Outer side plate of a robot wheel whose rim opens into four legs. Datum: the axle, seen from outside, first leg pivot on +y. All repeats every 90° unless noted.

- Leg pivot: 4 mm shoulder screw at (0, 65), up to 120 N. The leg turns 60° clockwise; its flat underside passes 5 mm from the pivot.
- A link's corner sweeps past in the plate's plane, on a 30 mm radius about (4, 34), left of the pivot.
- M3 spacers to the inner plate at (0, 40) and (0, 52.5). Screw heads stay below the surface.
- One servo, shaft on the axle, lying towards 225°: case 40.4 x 20, shaft 10.1 from its end, four 2.9 mm tapping screws at 49.5 x 10. It must shift 0.5 mm each way before tightening.
- A 3 mm key reaches screws at radius 20, at 45°, 165° and 285°.
- The servo's plug, 8 x 2.8, passes through this plate and the inner one, in line. Two places, not repeated: for front wheels (7.1, 54.7), its long side at 120°; for rear wheels (40, -12.5), at 30°.

Four a year.

The moving neighbours draw this outline. The leg passes 5 mm from its pivot, so the arm's tip has a radius of 4.5 and clears it by 0.5 mm. From there a straight edge runs at the open leg's angle. On the other side a curve of radius 29.3 about (4, 34) stays 0.7 mm clear of the link's corner.

That leaves 2.45 mm of wall beside each 4.1 mm hole. At 8 mm thick, 120 N makes 120 / (2 x 2.45 x 8) = 3 MPa, which PLA bears. Printed flat, the layers lie in the plane of the load, and the pivot holes are drilled to size.

The servo window is 41.4 x 21 mm, for the 0.5 mm of float, and round about the axle. Countersinks take the spacer screws. Three 4.5 mm holes pass the key, and closed slots of 8.6 x 3.4 mm pass the plug.

The model, in CadQuery:

```python
"""Hub plate left. The outer plate of a left wheel. It carries the servo, and lets a key through to the screws at radius 20."""

import math
import cadquery as cq

M3_CLEAR, M4_CLEAR = 3.4, 4.5
ROTOR_PCD = 40
PLATE_T = 8
PIVOT_R, CRANK_R, OPENING = 65, 30, 60
PIN_HOLE, EYE_R, LEAD_IN = 4.1, 4.5, 0.5
STANDOFF_RADII, SPARE_HOLE_AT = (40, 52.5), (12.5, 40)
SUNK_D, SUNK_DEEP = 6.72, 0.2  # ISO 10642 M3: its head, and how far that lies under the face
WINDOW_PLAY, WINDOW_D = 1, 25  # the servo can shift in its window until its screws are tightened; the window is round about the axle
LEAD_SLOT, LEAD_SLOT_AT = (8.6, 3.4), (12.5, 3.5)  # closed slots that pass a servo's plug; the front wheels' lies so far along and inside an arm's straight edge
LINK_T = 8
FORK_START = 34
ARM_STEP_X, ARM_GAP = 39, 0.7
SERVO_L, SERVO_W, SERVO_AXIS, SERVO_TURN = 40.4, 20, 10.1, 45
SERVO_HOLES = (49.5, 10)
SERVO_PILOT = 2.3
SERVO_MID = SERVO_AXIS - SERVO_L / 2


def polar(r, angle, centre=(0, 0)):
    return centre[0] + r * math.cos(math.radians(angle)), centre[1] + r * math.sin(math.radians(angle))


def turned(point, angle):
    return polar(math.hypot(*point), math.degrees(math.atan2(point[1], point[0])) + angle)


def grid(pitch, centre=(0, 0)):
    return [(centre[0] + i * pitch[0] / 2, centre[1] + j * pitch[1] / 2) for i in (-1, 1) for j in (-1, 1)]


def ring_of(pcd, count, start=0):
    return [polar(pcd / 2, start + 360 / count * k) for k in range(count)]


ROTOR_HOLES = ring_of(ROTOR_PCD, 3)
SUNK_HOLES = [turned(point, 90 * k) for k in range(4) for point in (*[(0, r) for r in STANDOFF_RADII], SPARE_HOLE_AT)]
LEAD_SLOTS = {-1: (polar(LEAD_SLOT_AT[0], -OPENING, polar(EYE_R - LEAD_SLOT_AT[1], 90 - OPENING, (0, PIVOT_R))), -OPENING),
              1: (turned(SPARE_HOLE_AT, -90), -90 - OPENING)}  # middle and direction, for the front and the rear wheels
EAR_HOLES = grid(SERVO_HOLES, (SERVO_MID, 0))


def plate_outline():
    """The four arms of a hub plate. An arm's straight edge runs along the open leg's underside; its curved edge follows the link's corner."""
    swing_centre, swing_r = (LINK_T / 2, FORK_START), CRANK_R - ARM_GAP
    tip = [polar(EYE_R, angle, (0, PIVOT_R)) for angle in (90 - OPENING, 90, 145)]
    heel_end = (tip[0][0] + (tip[0][1] - ARM_STEP_X) / math.tan(math.radians(OPENING)), ARM_STEP_X)
    notch_y = FORK_START - ARM_GAP
    notch = [(-CRANK_R - LINK_T / 2, notch_y), (swing_centre[0] - swing_r, notch_y)]
    swing = [polar(swing_r, angle, swing_centre) for angle in (180 - OPENING, 180 - OPENING / 2)]
    outline = cq.Workplane("XY").moveTo(*heel_end)
    for angle in (0, 90, 180, 270):
        outline = (
            outline.lineTo(*turned(tip[0], angle))
            .threePointArc(turned(tip[1], angle), turned(tip[2], angle))
            .lineTo(*turned(swing[0], angle))
            .threePointArc(turned(swing[1], angle), turned(notch[1], angle))
            .lineTo(*turned(notch[0], angle))
            .lineTo(*turned(heel_end, angle + 90))
        )
    return outline.close()


def four_armed_plate():
    """The plate without the servo's screw holes and the key's holes. Its countersinks are on top."""
    plate = plate_outline().polarArray(PIVOT_R, 0, 360, 4).circle(PIN_HOLE / 2).extrude(PLATE_T)
    window = (
        cq.Workplane("XY")
        .center(SERVO_MID, 0)
        .rect(SERVO_L + WINDOW_PLAY, SERVO_W + WINDOW_PLAY)
        .extrude(PLATE_T)
        .union(cq.Workplane("XY").circle(WINDOW_D / 2).extrude(PLATE_T))
        .rotate((0, 0, 0), (0, 0, 1), SERVO_TURN)
    )
    plate = plate.cut(window)
    mouths = plate.faces(">Z").val().innerWires()
    plate = plate.newObject([edge for mouth in mouths for edge in mouth.Edges()]).chamfer(LEAD_IN)
    plate = plate.faces("<Z").edges(cq.selectors.RadiusNthSelector(0)).chamfer(LEAD_IN)
    plate = (
        plate.copyWorkplane(cq.Workplane("XY", origin=(0, 0, PLATE_T)))
        .pushPoints(SUNK_HOLES)
        .cskHole(M3_CLEAR, SUNK_D + 2 * SUNK_DEEP, 90)
    )
    for (x, y), angle in LEAD_SLOTS.values():
        slot = (
            cq.Workplane("XY")
            .transformed(offset=(x, y, 0), rotate=(0, 0, angle))
            .rect(*LEAD_SLOT)
            .extrude(PLATE_T)
            .edges("|Z")
            .fillet(0.6)
        )
        plate = plate.cut(slot)
    return plate


plate = four_armed_plate().copyWorkplane(cq.Workplane("XY", origin=(0, 0, PLATE_T)))
for holes, d in ((EAR_HOLES, SERVO_PILOT), (ROTOR_HOLES, M4_CLEAR)):
    plate = plate.pushPoints([turned(point, SERVO_TURN) for point in holes]).hole(d)

result = plate
```
